- Bearing for the two joints of a prosthetic finger or thumb: four per digit, 3,000 a year.
- Shaft: hardened 3 mm pin, turning slowly through up to 99 degrees, some 300 times a day.
- Datum: a plane 6.9 mm from the digit's middle; the digit's side face lies 1.1 mm outside it.
- At the knuckle: inside the datum, a 4.2 mm hole through a 1.8 mm aluminium lug; outside it, a 5.9 mm hole in a nylon ear.
- At the outer joint: a nylon cheek, 1.7 mm deep inside the datum with a 4.6 mm hole, and 1.1 mm outside it with a 5.9 mm hole.
- Radial load: about 250 N on each bush at worst.
- Little grease, some dust and sweat.

One shape can serve both joints, because the depths are within 0.1 mm of each other. I turn it from phosphor bronze, which runs on a hardened pin with little grease.

The body is 4.23 mm across and 1.8 mm long, so it presses into the lug's 4.2 mm hole. A flange of 5.5 x 1.1 mm fills the depth out to the digit's side. It lengthens the bearing to 2.9 mm: 250 N over 3 x 2.9 mm is 29 MPa, where the body alone would see 46.

In the nylon, the holes leave about 0.2 mm round body and flange. That is room for epoxy, so a jig sets the bush's place and the printed hole doesn't.

The bore is 3.05 mm, reamed in the same holding as the outside. Part of that play goes when the bush is pressed in. A 0.2 mm chamfer at the flange guides the pin.

The model, in build123d:

```python
"""Knuckle bush."""

from build123d import *

FINGER_W = 16
KNUCKLE_PIN = 3
RUN = 0.05
BUSH_LEAD_IN = 0.2
BRACKET_W = 13.8
LUG_GAP = 10.2
LUG_BORE = 4.2
LUG_FLANGE_D = 5.5


def turned(profile):
    """The half section of a turned piece from (radius, z) points."""
    with BuildSketch(Plane.XZ) as half:
        Polygon(*profile, align=None)
    return half.sketch


def bush_profile(inside, outside, flange_d, flange_t, length, lead=0.2):
    """A flanged bush: the flange lies below z = 0, the body above."""
    return [(inside / 2, -flange_t), (flange_d / 2, -flange_t), (flange_d / 2, 0), (outside / 2, 0), (outside / 2, length - lead), (outside / 2 - lead, length), (inside / 2, length)]


KNUCKLE_BUSH = bush_profile(KNUCKLE_PIN + RUN, LUG_BORE + 0.03, LUG_FLANGE_D, (FINGER_W - BRACKET_W) / 2, (BRACKET_W - LUG_GAP) / 2)
profile = KNUCKLE_BUSH

with BuildPart() as bush:
    revolve(turned(profile), Axis.Z)
    chamfer(bush.edges().filter_by(GeomType.CIRCLE).group_by(Axis.Z)[0].sort_by(SortBy.RADIUS)[0], BUSH_LEAD_IN)

result = bush.part
```
